An idler gear in a robot's wrist turns on a fixed pin that stands out of an aluminium casting. Heights are from the machined face round the pin's hole.

- Casting: a 12 H7 hole, 15 deep; the face is 41 across and can be tapped.
- Idler: two bearings, 15 × 28 × 7, with a 2 mm spacer between their inner rings. The stack lies from 5 to 21. The rings are held by a washer and an M5 screw, and may be backed up to 19 diameter.
- The gear's underside, 62 across, turns at 5.
- Two meshes push the same way, square to the line of gears, with 930 N each at peak, centred at 13. The push reverses.
- The idler is fitted after the pin.
- It runs in grease; 200 a year.

The two meshes add up to 1.86 kN at a height of 13, which tips the pin with 24 N m. A 12 mm shank in aluminium would work loose under that, as the push reverses.

So the shank, 12.04 and 14 long, only places the pin, by a heavy press fit, H7/u6. A flange of 40 × 4 on the casting's face takes the tipping. Two countersunk M4 screws hold it, 14.5 to either side in line with the push. Each works on a lever of 34.5 from the flange's far edge, about 0.7 kN. Their heads lie flush, because the gear passes 1 mm above.

A 19 mm step backs the first inner ring. The journal is 15.01, a tight fit, and 15.5 long for a stack of 16, so the washer clamps the rings. Its root sees about 45 MPa.

The pin is turned from 42CrMo4, drilled and tapped M5, and ground on both seats.

The part in CadQuery (millimetres):

```python
"""Idler pin. The casting's face is at z = 70, and the pin stands out of it along +z."""

import cadquery as cq

PITCH = {3: 0.5, 4: 0.7, 5: 0.8, 6: 1, 8: 1.25, 10: 1.5, 12: 1.75, 16: 2, 20: 2.5}  # ISO 261 coarse
CLEARANCE = {3: 3.4, 4: 4.5, 5: 5.5, 6: 6.6, 8: 9, 10: 11, 12: 13.5, 16: 17.5, 20: 22}  # ISO 273 medium
SUNK_HEAD = 2.24  # ISO 10642: head over thread diameter


def journal(bore):
    """k5."""
    return round(bore + 0.01, 2)


LEAD_IN = 0.5
PRESSED = 0.08
DRILL_POINT = 0.3
B_7902 = (15, 28, 7)  # bore, d, width
CARTRIDGE_Y = 70
END_GAP = 0.5
IDLER_PIN_TAP = (5, 10)  # thread, depth
IDLER_BACK, IDLER_FRONT = 75, 91
IDLER_FLANGE, IDLER_FLANGE_T, IDLER_SCREWS = 40, 4, [(0, -14.5), (0, 14.5)]
IDLER_FLANGE_Y = (CARTRIDGE_Y, CARTRIDGE_Y + IDLER_FLANGE_T)

pressed_r = (12 + PRESSED / 2) / 2
flange_r = IDLER_FLANGE / 2
shoulder_r = 19 / 2
journal_r = journal(B_7902[0]) / 2
end = IDLER_FRONT - END_GAP

pin = (
    cq.Workplane("XZ")
    .polyline([
        (0, 56),
        (pressed_r - LEAD_IN, 56),
        (pressed_r, 56 + LEAD_IN),
        (pressed_r, IDLER_FLANGE_Y[0]),
        (flange_r - LEAD_IN, IDLER_FLANGE_Y[0]),
        (flange_r, IDLER_FLANGE_Y[0] + LEAD_IN),
        (flange_r, IDLER_FLANGE_Y[1] - LEAD_IN),
        (flange_r - LEAD_IN, IDLER_FLANGE_Y[1]),
        (shoulder_r, IDLER_FLANGE_Y[1]),
        (shoulder_r, IDLER_BACK - LEAD_IN),
        (shoulder_r - LEAD_IN, IDLER_BACK),
        (journal_r, IDLER_BACK),
        (journal_r, end - LEAD_IN),
        (journal_r - LEAD_IN, end),
        (0, end),
    ])
    .close()
    .revolve(360, (0, 0, 0), (0, 1, 0))
)

# end screw
m, depth = IDLER_PIN_TAP
core_d, core_depth = round(m - PITCH[m], 1), depth + 2.5 * PITCH[m]
tap = (
    cq.Workplane("XZ", origin=(0, 0, end))
    .polyline([
        (0, 0),
        (m / 2, 0),
        (m / 2, -depth),
        (core_d / 2, -depth),
        (core_d / 2, -core_depth),
        (0, -core_depth - DRILL_POINT * core_d),
    ])
    .close()
    .revolve(360, (0, 0, 0), (0, 1, 0))
)

# idler pin screws
result = (
    pin.cut(tap)
    .copyWorkplane(cq.Workplane("XY", origin=(0, 0, IDLER_FLANGE_Y[1])))
    .pushPoints(IDLER_SCREWS)
    .cskHole(CLEARANCE[4], SUNK_HEAD * 4, 90, depth=IDLER_FLANGE_T)
)
```
